This part is the housing between a robot's wrist and its gripper's roll drive, and carries 70 N m of bending and 90 N m of twist. The drive, 100 mm across, is screwed to the front face, which is the datum, by eight M4 on an 83 mm circle round a 74 mm spigot; its motor and slip ring reach 96 mm back inside, and 69 mm back an angled plug points down and reaches 39.5 mm from the axis. The back is closed by a plate with an 88 mm spigot 12 mm long, which has four radial M5 threads at 45° to the vertical, 6 mm in; a cable enters from below in line with the plug, by an M16 × 1.5 gland 19 mm across flats with 5 mm of thread, the wrist is hosed down, and six are needed a year.

Everything mates on one axis, so the body is turned from 6061 bar. It is 100 mm across like the drive and 102 mm long, which leaves 6 mm behind the slip ring.

The bore is 88 mm for the plate's spigot, and the wall is 6 mm. Bending gives only about 2 MPa; the wall's real task is to hold the heads of the four countersunk M5 screws. At the front a flange 16 mm thick narrows to 74 mm and has room for M4 threads 13 mm deep.

The gland needs a flat seat. A flute 24 mm wide and 3 mm deep underneath gives it one, and takes the 22 mm corners of its hexagon. Two more flutes run along the sides. The gland's thread then ends 47 − 5 = 42 mm from the axis, 2.5 mm short of the plug.

This has a price: under the gland only about 3 mm of wall is left, two turns of thread, so the cable must not be pulled.

The model, in FreeCAD:

```python
"""Wrist body. x is up; the flute underneath carries the gland of the gripper's cable."""

import math
import FreeCAD as App
import Part
from FreeCAD import Vector

PITCH = {3: 0.5, 4: 0.7, 5: 0.8, 6: 1.0, 8: 1.25, 10: 1.5, 12: 1.5, 16: 1.5, 22: 1.5}  # M12 and up: glands and panel parts
TAP_DRILL = {3: 2.5, 4: 3.3, 5: 4.2, 6: 5.0, 8: 6.8, 10: 8.5, 12: 10.5, 16: 14.5, 22: 20.5}
CLEAR = {3: 3.4, 4: 4.5, 5: 5.5, 6: 6.6, 8: 9.0, 10: 11.0}
EDGE = 0.5  # lead-in on turned edges and on seats
CONNECTOR = {8: dict(high=9), 12: dict(high=13), 17: dict(high=13)}  # keyed round plugs by their thread: height of the outlet when angled
FLUTE = (24, 3)
SLEEVE_L = 102
SLEEVE_BORE = 88
SLEEVE_FLANGE_T = 16
SLEEVE_SPIGOT = 12
SLEEVE_SCREWS = (45, 135, 225, 315)
HAND_MOTOR = dict(length=54)
WEB = 10
ROLL_BACK = 8
ROLL = dict(d=100, outer=(83, 4, 8), spigot=74)
DOWN = Vector(0, 0, -1)
WEST = Vector(-1, 0, 0)


def sin(degrees):
    return math.sin(math.radians(degrees))


def cos(degrees):
    return math.cos(math.radians(degrees))


def tap(spots, face, m, depth, blind=True):
    core, end = TAP_DRILL[m], depth + 2 * PITCH[m]
    tools = []
    for spot in spots:
        tools.append(Part.makeCylinder(m / 2, depth, spot, -face))
        if blind:
            tools.append(Part.makeCylinder(core / 2, end, spot, -face))
            tools.append(Part.makeCone(core / 2, 0, core * 0.18, spot - face * end, -face))
    return tools


def countersink(spot, face, m, through):
    head = 2.24 * m
    return [
        Part.makeCone(head / 2, CLEAR[m] / 2, (head - CLEAR[m]) / 2, spot, -face),
        Part.makeCylinder(CLEAR[m] / 2, through, spot, -face),
    ]


HAND_MOTOR_BACK = WEB - ROLL_BACK + HAND_MOTOR["length"]
WRIST_LEAD = HAND_MOTOR_BACK + CONNECTOR[12]["high"]


def ring_bolts(ring_sizes):
    pcd, _, n = ring_sizes
    angles = [180 / n + 360 * k / n for k in range(n)]
    return [Vector(pcd / 2 * cos(a), pcd / 2 * sin(a), 0) for a in angles]


def radial(r, z, angles):
    """Spots round a cylinder, each with the way that it faces."""
    return [(Vector(r * cos(a), r * sin(a), z), Vector(cos(a), sin(a), 0)) for a in angles]


r, (width, depth) = ROLL["d"] / 2, FLUTE
r_bore, r_spigot = SLEEVE_BORE / 2, ROLL["spigot"] / 2

# Half section, its outside corners chamfered
section = [
    (r_spigot + EDGE, 0),
    (r - EDGE, 0),
    (r, EDGE),
    (r, SLEEVE_L - EDGE),
    (r - EDGE, SLEEVE_L),
    (r_bore + EDGE, SLEEVE_L),
    (r_bore, SLEEVE_L - EDGE),
    (r_bore, SLEEVE_FLANGE_T),
    (r_spigot + EDGE, SLEEVE_FLANGE_T),
    (r_spigot, SLEEVE_FLANGE_T - EDGE),
    (r_spigot, EDGE),
]
outline = Part.makePolygon([Vector(x, 0, z) for x, z in section + section[:1]])
body = Part.Face(outline).revolve(Vector(0, 0, 0), Vector(0, 0, 1), 360)

body = body.cut(tap(ring_bolts(ROLL["outer"]), DOWN, ROLL["outer"][1], 13))
for spot, face in radial(r, SLEEVE_L - SLEEVE_SPIGOT / 2, SLEEVE_SCREWS):
    body = body.cut(countersink(spot, face, 5, r - SLEEVE_BORE / 2 + 1))

body = body.cut([
    Part.makeBox(width, depth, SLEEVE_L, Vector(-width / 2, r - depth, 0)),
    Part.makeBox(width, depth, SLEEVE_L, Vector(-width / 2, -r, 0)),
    Part.makeBox(depth, width, SLEEVE_L, Vector(-r, -width / 2, 0)),
])
body = body.cut(tap([Vector(depth - r, 0, WRIST_LEAD)], WEST, 16, 5, False))

result = body
Part.show(result)
```
